Two hand slides on a welding carriage are joined face to face, by their moving blocks: a level one moves an upright one, which carries the torch. Your piece sits on the level slide's moving block. The upright slide comes with a 3 mm steel plate of its own, which bolts flat against yours and will follow your hole pattern.

Datum is the middle of the block's four M3 threads, which lie 12 mm to each side and 19 mm above and below.
- The level slide's housing passes 2 mm behind your piece.
- The upright slide's housing, 64 mm wide and centred on the datum, passes 2 mm in front of the other plate.
- On both housings, the heads of the cover's screws stand 1.65 mm out into that gap and pass over the plates.
- The other plate has four flush screw heads, 19 mm to each side, 3 and 27 mm above the datum. Cover them, so they can't back out.

Torch and hose pull down with 40 N, 159 mm to one side. The slides must come apart for repair. 300 a year.

There are only 2 mm on either side of the pair of plates, and 0.35 mm where the heads of the covers' screws pass, so nothing may stand out within the housings' paths. I choose 3 mm mild steel, laser-cut and zinc-plated: it holds threads that aluminium of this thickness would soon lose.

Four M3 screws fix the plate to the block, countersunk on the side where the other plate lies, so that plate traps them.

The joint between the plates needs heads that a key can reach. I put four M4 threads on ears, 37.5 mm to each side, where 7 mm heads clear the 64 mm housing by 2 mm. M4x6 screws pass 3 mm of the other plate and end flush in mine.

The load's moment is 40 x 0.159 = 6.4 N m. Over four M3 screws at 22.5 mm that is 71 N each. A tongue 52 mm wide goes up to 32 mm and covers the other plate's heads.

The model, in CadQuery:

```python
"""Cross plate."""

import cadquery as cq

SIDES = (1, -1)
CLEAR = {3: 3.4, 4: 4.5, 5: 5.5, 6: 6.6, 8: 9.0}  # ISO 273 medium
SUNK_HEAD = {3: (6.72, 2), 4: (8.96, 2.5)}  # ISO 10642: head, key
LEG_SCREW = 19
LEG_PITCH = 24
CROSS_PLATE_T = 3
CROSS_PLATE_W, CROSS_PLATE_V = 52, (-24, 32)
SADDLE_EAR, SADDLE_ROWS, SADDLE_EDGE = 37.5, (-18, 2), 5.5  # each slide is built with its own plate, and four screws join the two

CROSS_BLOCK_SCREWS = [(a * LEG_PITCH / 2, b * LEG_SCREW) for a in SIDES for b in SIDES]
SADDLE_SCREWS = [(s * SADDLE_EAR, v) for s in SIDES for v in SADDLE_ROWS]


def saddle_plate():
    """The outline that the plates of both slides share."""
    (low, high), ear, rise = CROSS_PLATE_V, SADDLE_EAR + SADDLE_EDGE, max(SADDLE_ROWS) + SADDLE_EDGE
    half = [(ear, low), (ear, rise), (CROSS_PLATE_W / 2, rise), (CROSS_PLATE_W / 2, high)]
    return (
        cq.Workplane("XY")
        .polyline(half + [(-u, v) for u, v in reversed(half)])
        .close()
        .extrude(CROSS_PLATE_T)
        .edges("|Z and (not >Y)")
        .fillet(3)
        .edges("|Z and >Y")
        .fillet(1.5)
    )


plate = (
    saddle_plate()
    .faces("<Z")
    .workplane(origin=(0, 0, 0))
    .pushPoints(CROSS_BLOCK_SCREWS)
    .cskHole(CLEAR[3], SUNK_HEAD[3][0], 90)
    .faces(">Z")
    .workplane(origin=(0, 0, CROSS_PLATE_T))
    .pushPoints(SADDLE_SCREWS)
    .hole(4)
)

result = plate
```
